An air cylinder's rod lies beside and below the slide that it drives. A front plate must join the two and carry a 3.4 kg tool. Points are (y, z) in mm from the slide's middle and the base.

- Slide end, behind: M5 threads at (±8.7, 33); 2 mm dowels at (±12.6, 37.2), 3 proud.
- Rod at (21.5, 14.5), up to 251 N: an M5 screw with an 8.5 × 5 head holds a sleeve 6.7 across and 4.82 long under a flange 9.3 × 1, against a 10 mm washer behind. The rod must float 0.3 sideways and about 0.1 lengthwise.
- Tool, in front: M5 threads with 7 H7 recesses at (0, 20), (±10, 20), (0, 10), (0, 30). Nothing may stand proud.
- Two rubber buffers at (±10, 10): stem 5.8, grip 8, head 6.9 × 3 in front.
- Room: y −25 to 41, z 0 to 40.

Quantity: 1,500 a year. Keep it light.

The plate moves with every stroke, so it is aluminium: 6061-T6 flat bar, milled and anodised. The buffers' 8 mm grip and 3 mm head set its thickness at 11 mm.

That is strong enough. The rod pushes 18.5 mm below the slide screws, so 251 N makes 4.6 N m. At the screw line about 23 mm of width is left between the holes: 4,600 / (23 × 11² / 6) = 10 MPa.

For the float, the rod's hole is 7.4 mm, 0.35 mm a side more than the sleeve, and the 10 mm counterbore gives the flange the same. It is 6.3 mm deep and leaves a web of 4.7 mm, 0.12 mm less than the sleeve. The screw head then stays below the face.

The slide screws sink 5.3 mm for heads of 5 mm. The dowel holes are 2.03 mm, a sliding fit, so the plate comes off by hand. The outline steps down beside the slide and is rounded over the rod.

The part in CadQuery (millimetres):

```python
"""Yoke plate."""

import math
import cadquery as cq

CLEAR = {4: 4.5, 5: 5.5}
LEAD_IN, EDGE_BREAK = 0.3, 0.2
DOWEL_D, DOWEL_L, DOWEL_IN, DOWEL_SLIP = 2, 8, 5, 0.03  # ISO 8734 m6: snug in H7, sliding in the other piece, shut in by both
DOWEL_ROOM = 0.7  # under a dowel's end
GRID = 10
MOUNT_M = 5
RECESS_D, RECESS_DEPTH = 7, 1.6
EDGE_R = 0.5
CYL_Y, CYL_Z = 21.5, 14.5
YOKE_T, YOKE_NEAR, YOKE_FAR, YOKE_BOTTOM, YOKE_TOP = 11, 24.7, 37.5, 1, 39.3
YOKE_LEDGE_Z, YOKE_LOBE_R = 24, 16.5
YOKE_CORNER_R = 1.6  # inside corners of the step
YOKE_PATTERN_Z = 20
YOKE_THREADS = [(GRID * i, YOKE_PATTERN_Z + GRID * k) for i, k in ((0, 1), (1, 0), (0, 0), (-1, 0), (0, -1))]
YOKE_SCREW_M = 5
YOKE_SINK_D = 9.5
YOKE_SINK = 5.3
YOKE_SCREWS = [(side * 8.7, 33) for side in (-1, 1)]
YOKE_DOWELS = [(side * 12.6, 37.2) for side in (-1, 1)]
BUFFER_SINK_D = 7
BUFFER_SINK = 3
BUFFER_HOLE_D = 5.8
BUFFERS = [(side * GRID, YOKE_PATTERN_Z - GRID) for side in (-1, 1)]
COUPLING_SINK_D, COUPLING_SINK = 10, 6.3
COUPLING_HOLE_D = 7.4
FRONT = "<X"
BACK = ">X"


def hole(body, end, points, d, depth, lead=0.0):
    """A hole at each (y, z) point of an end face, with a chamfer at its mouth."""
    x, inward = (0, 1) if end == FRONT else (YOKE_T, -1)
    body = (
        body.copyWorkplane(cq.Workplane("YZ", origin=(x, 0, 0)))
        .pushPoints(points)
        .circle(d / 2)
        .cutBlind(inward * depth)
    )
    if lead:
        mouths = body.faces(end).edges("%CIRCLE").filter(lambda e: abs(e.radius() - d / 2) < 0.001)
        body = mouths.chamfer(lead)
    return body


def on_lobe(edge):
    c = edge.Center()
    return abs(math.hypot(c.y - CYL_Y, c.z - CYL_Z) - YOKE_LOBE_R) < 0.001


# where the lobe meets the ledge and the side of the step
lobe_y = CYL_Y + math.sqrt(YOKE_LOBE_R**2 - (YOKE_LEDGE_Z - CYL_Z) ** 2)
lobe_z = CYL_Z + math.sqrt(YOKE_LOBE_R**2 - (YOKE_NEAR - CYL_Y) ** 2)
lobe_mid = YOKE_LOBE_R * math.sqrt(0.5)

yoke = (
    cq.Workplane("YZ")
    .moveTo(-YOKE_NEAR, YOKE_BOTTOM)
    .lineTo(YOKE_FAR, YOKE_BOTTOM)
    .lineTo(YOKE_FAR, YOKE_LEDGE_Z)
    .lineTo(lobe_y, YOKE_LEDGE_Z)
    .threePointArc((CYL_Y + lobe_mid, CYL_Z + lobe_mid), (YOKE_NEAR, lobe_z))
    .lineTo(YOKE_NEAR, YOKE_TOP)
    .lineTo(-YOKE_NEAR, YOKE_TOP)
    .close()
    .extrude(YOKE_T)
)
yoke = yoke.edges("|X").filter(lambda e: not on_lobe(e)).fillet(EDGE_R)
yoke = yoke.edges("|X").filter(on_lobe).fillet(YOKE_CORNER_R)

yoke = hole(yoke, FRONT, YOKE_THREADS, RECESS_D, RECESS_DEPTH, EDGE_BREAK)
yoke = hole(yoke, FRONT, YOKE_THREADS, MOUNT_M, YOKE_T)

yoke = hole(yoke, FRONT, YOKE_SCREWS, YOKE_SINK_D, YOKE_SINK)
yoke = hole(yoke, FRONT, YOKE_SCREWS, CLEAR[YOKE_SCREW_M], YOKE_T)

yoke = hole(yoke, FRONT, [(CYL_Y, CYL_Z)], COUPLING_SINK_D, COUPLING_SINK)
yoke = hole(yoke, FRONT, [(CYL_Y, CYL_Z)], COUPLING_HOLE_D, YOKE_T)

yoke = hole(yoke, FRONT, BUFFERS, BUFFER_SINK_D, BUFFER_SINK)
yoke = hole(yoke, BACK, BUFFERS, BUFFER_HOLE_D, YOKE_T, LEAD_IN)

yoke = hole(yoke, BACK, YOKE_DOWELS, DOWEL_D + DOWEL_SLIP, DOWEL_L - DOWEL_IN + DOWEL_ROOM, LEAD_IN)

result = yoke
```
